The electronics of a prosthetic ankle sit in a housing bolted onto a metal body. This gasket keeps water out of the joint between them.
- Groove in the body: 1.5 mm wide, 0.9 mm deep below the plane of the housing's flat face.
- Its centreline runs 1.9 mm outside an outline with corners at (26, ±12.6), (0, ±14.5) and (−16, ±13.2) mm from the shin axis, rounded with radii 6, 40 and 6.
- The metal faces meet hard at the front and back; a single central bolt closes them.
- The gasket is laid in by hand before the housing comes down, and is replaced when the joint is opened.
- Immersion to 1 m for half an hour; −15 to 50 °C.
- Quantity: 1,500 a year, plus spares.

Because the metal faces meet hard, the groove alone sets the squeeze. The gasket is 1.2 mm high in a 0.9 mm groove, which compresses it by 25%.

Rubber hardly changes volume, so it needs room to spread. At 0.9 mm wide its section is 1.08 mm², against 1.35 mm² of groove: 80% full, with 0.3 mm free on each side before it is squeezed. It cannot hold the joint open.

Silicone stays soft at −15 °C. The ring is compression moulded to the groove's own line, so it has no joint that could leak and drops into place without stretching. A strip this narrow and tall would lean over under a cutting die.

CAD program (CadQuery, mm):

```python
"""Seam gasket."""

import cadquery as cq

GASKET_W = 0.9
GASKET_H = 1.2
SEAM_GROOVE = 1.9
ROOM = [(26, 12.6, 6), (0, 14.5, 40), (-16, 13.2, 6)]


def across_y(half):
    """Corners, and their mirror images on the other side of the x axis."""
    return half + [(c[0], -c[1], *c[2:]) for c in half[::-1]]


def room():
    """The room's outline, each corner rounded to its own radius."""
    wire = cq.Wire.makePolygon([cq.Vector(x, y, 0) for x, y, _ in across_y(ROOM)], close=True)
    for x, _, radius in ROOM:
        wire = wire.fillet2D(radius, [v for v in wire.Vertices() if abs(v.X - x) < 0.001])
    return wire


def grown(line, by):
    """A plate of the gasket's height, its rim that far outside the line."""
    return cq.Workplane("XY").newObject([line]).toPending().offset2D(by).extrude(GASKET_H)


gasket = grown(room(), SEAM_GROOVE + GASKET_W / 2).cut(grown(room(), SEAM_GROOVE - GASKET_W / 2))

result = gasket
```
